- Leads room-temperature nitrogen into the cold space of a cryopump, to warm and flush it during regeneration.
- Distances are radial, from the vessel's axis.
- Purge head outside the vessel: a 6.4 mm socket from 164 to 170 mm.
- Port on the way in: 14 mm bore. The gap round the tube also serves a burst disc and needs at least 95 mm².
- Radiation shield: its wall lies between 97 and 98 mm and has a 10 mm hole on the port's axis. It runs at 65 to 100 K, and the tube must not touch it.
- The nitrogen has to come out inside the shield. Cold discs begin at 66 mm.
- Flow: set by a 1.2 mm orifice upstream.
- Held at one end only, in high vacuum. 1,200 a year.

The nitrogen must be released behind the shield's wall, without a bridge for heat between the warm port and the shield. A straight tube held only in the purge head does that.

I use 1/4 inch 304L tube, 6.35 x 0.9 mm, sawn to 85 mm. Of that, 6 mm sits in the head's socket, where it is welded. The free end then lies 85 mm from the vessel's axis, 12 mm inside the shield's wall and 19 mm short of the cold discs.

In the shield's 10 mm hole the tube has 1.8 mm of space all round, so it doesn't touch. In the port's 14 mm bore it leaves 154 - 32 = 122 mm² for the burst disc, above the 95 mm² asked.

Its own bore of 4.55 mm has 16 mm², against about 1 mm² in the orifice, so a larger tube would bring no more nitrogen. The ends are plain, and nothing else is machined.

CAD program (build123d, mm):

```python
"""Purge tube. z = 0 is its free end, 85 mm from the vessel's axis; z points outward, to the purge head."""

from collections import namedtuple
from build123d import *

Round = namedtuple("Round", "start outside inside", defaults=[()])  # steps up z: (diameter, length) or (diameter, length, end diameter)
PURGE_TUBE = (6.35, 0.9, 85)  # diameter, wall, length; it ends inside the shield


def outline(start, steps):
    """Corners (diameter, z) of a row of steps."""
    points = []
    for d, length, *taper in steps:
        points += [p for p in ((d, start), (taper[0] if taper else d, start + length)) if p not in points[-1:]]
        start += length
    return points


def revolved(points):
    with BuildPart() as body:
        with BuildSketch(Plane.XZ):
            Polygon(*points, align=None)
        revolve(axis=Axis.Z)
    return body.part


def turned(shape):
    outside = [(d / 2, z) for d, z in outline(shape.start, shape.outside)]
    inside = [(d / 2, z) for d, z in outline(shape.start, shape.inside)] or [(0, shape.start), (0, outside[-1][1])]
    return revolved(outside + inside[::-1])


def tube(d, wall, length):
    return turned(Round(0, [(d, length)], [(d - 2 * wall, length)]))


result = tube(*PURGE_TUBE)
```
